Under the nose of a toy arm a small hinged latch will hold exchangeable heads, and this part joins its two side plates into one. The sides are 3 mm board centred 16.3 mm left and right of the middle, with room for tabs from 118 to 126 mm ahead of the elbow shaft; a rubber band of 2.2 mm square section, running 22.5 mm to the right of the middle and just outside the forearm's wall at 21 mm, must hook onto the part and pull the latch shut with about 5 N. The head's tongue is caught at the middle, in front of the tabs, and the fixed nose begins at 135 mm. Yearly need: 3,000.

One flat piece can space the sides, catch the tongue and hold the band, so I laser-cut it from 3 mm MDF.

The body is 29.6 mm wide and fits between the side plates. An 8 mm tab on each side presses into them. In front it narrows to a nose 12 mm wide that ends at 133 mm, 2 mm short of the fixed nose plate.

On the right, the front 4 mm of the tab runs on to 24.5 mm from the middle. This finger passes outside the forearm's wall and carries the band, with about 1 mm to spare beyond it.

The band pulls 4.7 mm outside the side plate: 5 N × 4.7 mm / 6 mm³ = 4 MPa even across the finger's weaker direction, against the board's 23.

The model, in CadQuery:

```python
"""Latch bar."""

import cadquery as cq

T = 3  # MDF; set to each batch's measured board, 2.8 to 3.2: the body's width and the reach of tabs and finger follow it, the tabs' 8 mm stays
H = T / 2
LEAD = 0.6  # lead-in radius on tabs
FLAT = cq.Plane.named("XY", origin=(0, 0, -H))
ARM_Y = 19.5
LATCH_Y = 16.3
LATCH_BAR_TAB = (118, 126)


def about_x(*half):
    """A whole outline from its half above the X axis."""
    return [*half, *[(x, -y) for x, y in half[::-1] if y]]


def tab(xs, ys):
    return (
        cq.Workplane(FLAT)
        .center(sum(xs) / 2, sum(ys) / 2)
        .rect(xs[1] - xs[0], ys[1] - ys[0])
        .extrude(T)
        .edges("|Z")
        .fillet(LEAD)
    )


# Catches the head's tongue with its nose; the finger on the right carries the rubber band
piece = (
    cq.Workplane(FLAT)
    .polyline(about_x((LATCH_BAR_TAB[0] - 2, LATCH_Y - H), (LATCH_BAR_TAB[1] + 2, LATCH_Y - H), (133, 6)))
    .close()
    .extrude(T)
    .edges("|Z")
    .fillet(LEAD)
    .union(tab(LATCH_BAR_TAB, (-LATCH_Y - H, LATCH_Y + H)))
    .union(tab((LATCH_BAR_TAB[1] - 4, LATCH_BAR_TAB[1]), (-ARM_Y - H - 3.5, 0)))
)

result = piece
```
